This part holds a heavy robot's mounting plate above its floor plate, in a dry factory hall; 500 are needed a year. Taking the floor plate's top on the robot's vertical axis as datum, the 30 mm steel mounting plate has its underside 223 mm up and takes the robot's feet on eight M20 screws on a Ø880 circle, while floor anchors with Ø37 washers stand 437 mm to either side of the axis and must stay within reach of a socket. It carries about 2,900 kg, a tilting moment of about 45 kNm from any direction, and about 45 kNm of twist when the robot runs into its end stop.

The tilt can come from any side, so a round ring suits better than a box: it has no weak direction and only one seam. It is a strip of 12 mm S235, 223 mm wide and about 2,430 mm long, laser-cut, rolled and welded shut, then welded to both plates.

The diameter should be large, to bring the wall close under the feet. At Ø785 the screw circle overhangs the wall by 47.5 mm, and 26 mm remain between the wall and the side anchors' washers for a socket.

Stress does not set the wall. The section modulus is about π × 386.5² × 12 = 5.6 million mm³, so 45 kNm gives 8 MPa in bending and 4 MPa in twist. The ends are plain and square, as the plates locate nothing on them.

The part in build123d (millimetres):

```python
"""Riser tube."""

import math
from functools import cache
from build123d import *

BASE_Z = 275


def way(side):
    return Vector([(axis == side[-1]) * (-1 if side[0] == "-" else 1) for axis in "XYZ"])


def point(side, level, spot):
    """A spot on a plane square to an axis is (y, z), (x, z) or (x, y)."""
    u, v = spot
    return Vector({"X": (level, u, v), "Y": (u, level, v), "Z": (u, v, level)}[side[-1]])


def facing(side, level, spot=(0, 0)):
    """A place whose z points toward side."""
    return Location(Plane(point(side, level, spot), way("-Y" if side[-1] == "X" else "+X"), way(side)))


def corners(points):
    """Each corner (u, v, size) as its one to three points: a size over 0 is a radius, one under 0 a chamfer."""
    out = []
    for k, p in enumerate(points):
        here, size = Vector(p[:2]), p[2] if len(p) > 2 else 0
        back, on = ((Vector(q[:2]) - here).normalized() for q in (points[k - 1], points[(k + 1) % len(points)]))
        half = math.radians(back.get_angle(on)) / 2
        if size > 0:
            leg = size / math.tan(half)
            out.append([here + back * leg, here + (back + on).normalized() * (size / math.sin(half) - size), here + on * leg])
        else:
            out.append([here - back * size, here - on * size] if size else [here])
    return out


def chain(stops):
    """A sketch through stops of one point, two (a line) or three (an arc), joined by lines."""
    edges = []
    for stop, following in zip(stops, stops[1:] + stops[:1]):
        if len(stop) > 1:
            edges.append((Edge.make_line, Edge.make_three_point_arc)[len(stop) - 2](*stop))
        if (stop[-1] - following[0]).length > 1e-6:
            edges.append(Edge.make_line(stop[-1], following[0]))
    with BuildSketch() as sketch:
        add(Face(Wire(edges)))
    return sketch.sketch


def outline(points):
    return chain(corners(points))


def revolved(profile):
    """A solid about z from corners (radius, height, size)."""
    with BuildPart() as feature:
        revolve(Plane.XZ * outline(profile), Axis.Z)
    return feature.part


def turned(profile, side="+Z", spots=((0, 0),), mode=Mode.ADD, level=0):
    body = revolved(profile)
    with Locations(*(facing(side, level, s) for s in spots)):
        add(body, mode=mode)


def tube(bore, outside, start, end, chamfer=0):
    return [(bore / 2, start, -chamfer * bool(bore)), (outside / 2, start, -chamfer), (outside / 2, end, -chamfer), (bore / 2, end, -chamfer * bool(bore))]


PLATE_T = 25
RISER_D = 785
RISER_WALL = 12
RISER_SEAT_Z = 27
RISER_H = BASE_Z - PLATE_T - RISER_SEAT_Z


@cache
def make_riser_tube():
    with BuildPart() as part:
        turned(tube(RISER_D - 2 * RISER_WALL, RISER_D, 0, RISER_H))
    return part.part


result = make_riser_tube()
```
